Design the output gear and shaft of a rudder servo: 2.64 N m at stall, ±90 degrees, greased, 3,000 a year. Heights from the lower bearing's top face, in mm.

- Bearings: 5 x 11 x 4 below 0; 6 x 10 x 3 from 10.7 to 13.7. The lower one takes any downward push. An O-ring seals on the 6 mm shaft from 13.9 to 15.0.
- Pinion: 10 teeth, module 0.5, 25 degrees, shift +0.3, axis at 11, from 3.1 to 7.9.
- Neighbouring wheels leave a radius of 3.29 free at 0.45 to 1.35, and 3.72 at 7.9 to 10.5. Gear room: radius 9, up to 8.0.
- Arm hub: 24-tooth servo spline, 5.8 over the tips, 3 long, ending at 18.9, with an M2.5 screw. The arm rides on its own 12 x 18 x 4 bearing, which takes the side pull of the rudder cables.
- A 2 mm stop pin stands at radius 6, up to 9.4, opposite the pinion at mid-travel.
- A sensor coupling's flat tongue, 3.2 x 1.46 and 1.6 long, enters the lower end. Its 3.2 mm side lies square to the stop pin's radius.

Gear, shaft and spline are one piece of 16MnCr5, because every joint would add play or a weak section. It is turned, milled, broached and hobbed, then case-hardened at the working teeth and ground on both journals.

The pinion and centre distance give 34 teeth, 17.7 mm over the tips in an 18 mm room. At 4.4 mm wide they sit nearly midway between the bearings, which take 164 and 179 N.

A 6.2 mm stub stands on the lower bearing and passes the wheel beside it with 0.19 mm. The 7 mm collar above clears its neighbour by 0.18 mm at the root radius and stops 0.1 mm short of the upper bearing, so the two are never clamped together. Both have 0.5 mm root radii.

The spline runs out in a groove, for the broach's chips. There, with the screw's thread inside, torsion is about 100 MPa. A slot 1.4 mm wide grips the tongue, and the web takes the stop pin in a 1.99 mm hole.

The model, in FreeCAD:

```python
"""Output gear. Gear, shaft and spline in one piece, with a journal on each side of the teeth; z = 0 is the gear's underside."""

import FreeCAD as App
import Part
from FreeCAD import Vector
from math import acos, asin, cos, pi, radians, sin, tan

EDGE = 0.3  # chamfer on the end of the spline
LEAD_IN = 0.2
STAGES = [(0.3, 10, 50, 0.03), (0.3, 12, 48, 0.02), (0.4, 10, 35, 0.01), (0.5, 10, 34, 0.01)]
PRESSURE_ANGLE, SHIFT, TIP_CUT = 25, 0.3, 0.15
PRESS = 0.02
FLOAT = 0.05
LOWER_BEARING = (5, 11, 4)
UPPER_BEARING = (6, 10, 3)
OUTPUT_W, OUTPUT_CHAMFER, SHAFT_COLLAR_D, SHAFT_COLLAR_H, COLLAR_ROOT_R, SHAFT_L = 4.4, 0.3, 7, 3, 0.5, 15.7
STUB_D, STUB_L, STUB_JOURNAL_L = 6.2, 3.2, 3.6  # its shoulder stands on the lower bearing, which takes a push on the arm
SPLINE_D, SPLINE_ROOT, SPLINE_APEX, SPLINE_L, SPLINE_TEETH = 5.8, 5.3, 5.2, 3, 24  # 24-tooth servo spline, 90 degree serrations
CHIP_GROOVE_W = 0.7
SOCKET_L, SOCKET_W, SOCKET_H, SOCKET_PILOT_H = 3.2, 1.4, 1.8, 2.2  # takes the coupler's tongue
STOP_R = 6
STOP_D = 2
SHAFT_TAP, SHAFT_DRILL = 5, 6.2


def tip_diameter(module, teeth, shift):
    return module * (teeth + 2 + 2 * shift - 2 * TIP_CUT * (shift > 0))


def at(r, turn):
    return Vector(r * cos(turn), r * sin(turn), 0)


def ring_face(tooth, teeth):
    """A face bounded by the edges of one tooth, in order, repeated about z."""
    return Part.Face(Part.Wire([edge.rotated(Vector(0, 0, 0), Vector(0, 0, 1), 360 * k / teeth) for k in range(teeth) for edge in tooth]))


def toothed(module, teeth, shift, backlash):
    """An involute gear's face, with a tooth on +x."""
    a, pitch_r = radians(PRESSURE_ANGLE), module * teeth / 2
    base_r = pitch_r * cos(a)
    tip_r = tip_diameter(module, teeth, shift) / 2
    root_r = pitch_r + module * (shift - 1.25)
    low_r = max(base_r, root_r)

    def half_tooth(r):
        b = acos(min(base_r / r, 1))
        return (module * (pi / 2 + 2 * shift * tan(a)) - backlash) / (2 * pitch_r) + tan(a) - a - tan(b) + b

    flank, step = [low_r + (tip_r - low_r) * (k / 4) ** 1.5 for k in range(5)], 2 * pi / teeth
    tooth = []
    if low_r > root_r:
        tooth.append(Part.LineSegment(at(root_r, -half_tooth(low_r)), at(low_r, -half_tooth(low_r))).toShape())
    tooth += [Part.Arc(*[at(r, -half_tooth(r)) for r in radii]).toShape() for radii in (flank[:3], flank[2:])]
    tooth.append(Part.Arc(*[at(tip_r, side * half_tooth(tip_r)) for side in (-1, 0, 1)]).toShape())
    tooth += [Part.Arc(*[at(r, half_tooth(r)) for r in reversed(radii)]).toShape() for radii in (flank[2:], flank[:3])]
    if low_r > root_r:
        tooth.append(Part.LineSegment(at(low_r, half_tooth(low_r)), at(root_r, half_tooth(low_r))).toShape())
    tooth.append(Part.Arc(*[at(root_r, turn) for turn in (half_tooth(low_r), step / 2, step - half_tooth(low_r))]).toShape())
    return ring_face(tooth, teeth)


def wheel_face(stage):
    return toothed(STAGES[stage][0], STAGES[stage][2], -SHIFT, STAGES[stage][3])


def revolved(points):
    """A solid from (radius, z) points, revolved about z."""
    corners = [Vector(r, 0, z) for r, z in points]
    face = Part.Face(Part.makePolygon(corners + corners[:1]))
    return face.revolve(Vector(0, 0, 0), Vector(0, 0, 1), 360)


def spline_face():
    """The 24-tooth servo spline."""
    tip_r, root_r, step = SPLINE_D / 2, SPLINE_ROOT / 2, 2 * pi / SPLINE_TEETH

    def half_groove(r):
        return pi / 4 - asin(SPLINE_APEX / 2 * sin(pi / 4) / r)

    root, top = half_groove(root_r), half_groove(tip_r)
    tooth = [
        Part.Arc(at(root_r, -root), at(root_r, 0), at(root_r, root)).toShape(),
        Part.LineSegment(at(root_r, root), at(tip_r, top)).toShape(),
        Part.Arc(at(tip_r, top), at(tip_r, step / 2), at(tip_r, step - top)).toShape(),
        Part.LineSegment(at(tip_r, step - top), at(root_r, step - root)).toShape(),
    ]
    return ring_face(tooth, SPLINE_TEETH)


def output_shaft():
    """The output shaft: lower journal, stub, a disc that lies within the gear, collar, upper journal and the groove under the spline."""
    upper, lower, end = (UPPER_BEARING[0] - PRESS / 4) / 2, (LOWER_BEARING[0] - PRESS / 4) / 2, -STUB_L - STUB_JOURNAL_L
    stub, collar, disc, neck = STUB_D / 2, SHAFT_COLLAR_D / 2, STOP_R - STOP_D / 2 - LEAD_IN, SHAFT_L - SPLINE_L - CHIP_GROOVE_W
    shaft = revolved([(0, end), (lower - LEAD_IN, end), (lower, end + LEAD_IN), (lower, -STUB_L), (stub, -STUB_L), (stub, 0), (disc, 0), (disc, OUTPUT_W), (collar, OUTPUT_W),
                      (collar, OUTPUT_W + SHAFT_COLLAR_H), (upper, OUTPUT_W + SHAFT_COLLAR_H), (upper, neck - LEAD_IN), (SPLINE_D / 2, neck), (SPLINE_APEX / 2, neck),
                      (SPLINE_APEX / 2, SHAFT_L - SPLINE_L), (0, SHAFT_L - SPLINE_L)])
    roots = [e for e in shaft.Edges if isinstance(e.Curve, Part.Circle)
             and any(abs(e.Curve.Radius - r) < 1e-6 and abs(e.Curve.Center.z - z) < 1e-6 for r, z in ((stub, 0), (collar, OUTPUT_W)))]
    return shaft.makeFillet(COLLAR_ROOT_R, roots)


tip, end = tip_diameter(STAGES[3][0], STAGES[3][2], -SHIFT) / 2, -STUB_L - STUB_JOURNAL_L
gear = wheel_face(3).extrude(Vector(0, 0, OUTPUT_W))
spline = spline_face().extrude(Vector(0, 0, SPLINE_L)).translated(Vector(0, 0, SHAFT_L - SPLINE_L))
# Lead-ins of the teeth and the spline
envelope = revolved([(0, 0), (tip - OUTPUT_CHAMFER, 0), (tip + FLOAT, OUTPUT_CHAMFER + FLOAT), (tip + FLOAT, SHAFT_L - SPLINE_L), (SPLINE_D / 2 + FLOAT, SHAFT_L - EDGE - FLOAT),
                     (SPLINE_D / 2 - EDGE, SHAFT_L), (0, SHAFT_L)])
gear = output_shaft().fuse([gear.common(envelope), spline.common(envelope)]).removeSplitter()

x, y = SOCKET_W / 2, (SOCKET_L - SOCKET_W) / 2
slot = Part.Wire([
    Part.LineSegment(Vector(x, -y, end), Vector(x, y, end)).toShape(),
    Part.Arc(Vector(x, y, end), Vector(0, SOCKET_L / 2, end), Vector(-x, y, end)).toShape(),
    Part.LineSegment(Vector(-x, y, end), Vector(-x, -y, end)).toShape(),
    Part.Arc(Vector(-x, -y, end), Vector(0, -SOCKET_L / 2, end), Vector(x, -y, end)).toShape(),
])
gear = gear.cut(Part.Face(slot).extrude(Vector(0, 0, SOCKET_H)))
gear = gear.cut(Part.makeCylinder(SOCKET_W / 2, SOCKET_PILOT_H, Vector(0, 0, end)))
gear = gear.cut(Part.makeCylinder((STOP_D - PRESS / 2) / 2, OUTPUT_W, Vector(STOP_R, 0, 0)))
gear = gear.cut(Part.makeCylinder(1.25, SHAFT_TAP, Vector(0, 0, SHAFT_L - SHAFT_TAP)))  # M2.5
gear = gear.cut(Part.makeCone(1.25, 1.25 + LEAD_IN, LEAD_IN, Vector(0, 0, SHAFT_L - LEAD_IN)))
gear = gear.cut(Part.makeCylinder(1.025, SHAFT_DRILL, Vector(0, 0, SHAFT_L - SHAFT_DRILL)))

result = gear.removeSplitter()
Part.show(result)
```
